A transport robot's drive wheel sits on a rocker that turns on a pin between two upright cheeks. This is the cheek nearer the robot's middle. Measure from the pin's axis, which is 20 above the frame's base plate (mild steel, 4 thick).

- The pin ends here in a 10 mm spigot. Its shoulder is drawn against the cheek's outboard face.
- The space for the rocker begins at that face.
- The base plate lies under the cheek from 40 ahead of the pin to 106 behind it.
- The cheek also carries a rubber buffer's seat, a flat 30 long and 6 thick. Its underside is 67.8 above the base plate. The buffer's axis is 89 behind the pin and 12 outboard of the cheek's outboard face.

The frame rests on the pin. At worst the pin presses the cheek up with 1.2 kN, and the buffer pushes its seat up with 1.1 kN. Both cheeks' holes must be in line. 600 a year, indoors.

Two jobs meet in one upright plate: holding the pin's end and holding a buffer well above it. A single laser-cut profile of 6 mm S235 does both without a bend.

The low part is 33 high over the pin, which leaves 8 above the 10 mm hole. The hole is reamed after welding, in line with the opposite cheek, because welding would pull a finished hole out of place. The laser cuts it to 9 mm, as the model shows it, because a hole cut at 10 mm would leave the reamer no metal. After welding it is drilled out in line and then reamed to 10 mm.

Behind it a horn rises to 67.8, and its top is 30 wide to match the buffer's seat. The buffer pulls 15 to the side of the plate's middle: 1.1 kN × 15 mm on a section of 30 × 6 gives about 92 MPa, well under the yield of S235. The horn leans back over its foot, which ends 84 behind the pin. That leaves 22 to the base plate's edge for the weld; straight down, the horn would leave 2.

Two tabs, 16 wide and 3.5 deep, drop into slots of the base plate and place the cheek for welding.

The model, in build123d:

```python
"""Inner cheek, drawn flat. x = 0 is the drive wheel's axle and -x points ahead; y = 0 is the top of the base plate. The pin's axis is at x = -132, y = 20."""

from build123d import *

CASTER_HEIGHT = 100
WHEEL_D = 170
AXLE_Z = WHEEL_D / 2
PIVOT_X = -132
PIN_THREAD = (10, 22)
REAM_STOCK = 1  # across the pin's hole, which is drilled out and reamed in line with the opposite cheek after welding
TOP_BUFFER, TOP_BUFFER_XY, TOP_BUFFER_GAP = (20, 25), (-43, 142), 7.8  # the buffer over the rocker, high enough for the rocker to pass under its seat
BUFFER_SEAT = (30, 32, 6)
BUFFER_SEAT_Z = CASTER_HEIGHT + TOP_BUFFER_GAP + TOP_BUFFER[1]
CHEEK_THICK, CHEEK_TAIL, CHEEK_CROWN, CHEEK_HEIGHTS = 6, -94, 10, (25, 33, 20)  # heights at its front end, over the pin, just before the horn
HORN_UNDERCUT = (20, 40)  # long and high: the foot ends short of the horn's back, well clear of the base plate's edge
CHEEK_TAB = (16, 3.5)
CHEEK_TAB_XS = (-150, -108)
BASE_LOW = 61
BASE_THICK = 4
BASE_TOP = BASE_LOW + BASE_THICK
POST = 20
POST_X = 157


def cheek(hole, *tail):
    """One side of a rocker's fork, drawn flat, with its foot on y = 0 and two tabs that stand in the base plate. Its corners behind the pin are given from the foot up."""
    front, (at_post, crown, _) = -POST_X - POST / 2, CHEEK_HEIGHTS
    with BuildPart() as plate:
        with BuildSketch() as outline:
            Polygon((front, 0), *tail, (PIVOT_X + CHEEK_CROWN, crown), (PIVOT_X - CHEEK_CROWN, crown), (front, at_post), align=None)
            fillet([v for v in outline.vertices() if 0 < v.Y <= crown], CHEEK_THICK)
            with Locations([(x, 0) for x in CHEEK_TAB_XS]):
                Rectangle(*CHEEK_TAB, align=(Align.CENTER, Align.MAX))
        extrude(amount=CHEEK_THICK / 2, both=True)
        with Locations((PIVOT_X, AXLE_Z - BASE_TOP)):
            Hole(hole / 2)
    return plate.part


front, back, top = TOP_BUFFER_XY[0] - BUFFER_SEAT[0] / 2, TOP_BUFFER_XY[0] + BUFFER_SEAT[0] / 2, BUFFER_SEAT_Z - BASE_TOP

result = cheek(PIN_THREAD[0] - REAM_STOCK, (back - HORN_UNDERCUT[0], 0), (back, HORN_UNDERCUT[1]), (back, top), (front, top),
             (front - CHEEK_CROWN, CHEEK_HEIGHTS[2]), (CHEEK_TAIL, CHEEK_HEIGHTS[2]))
```
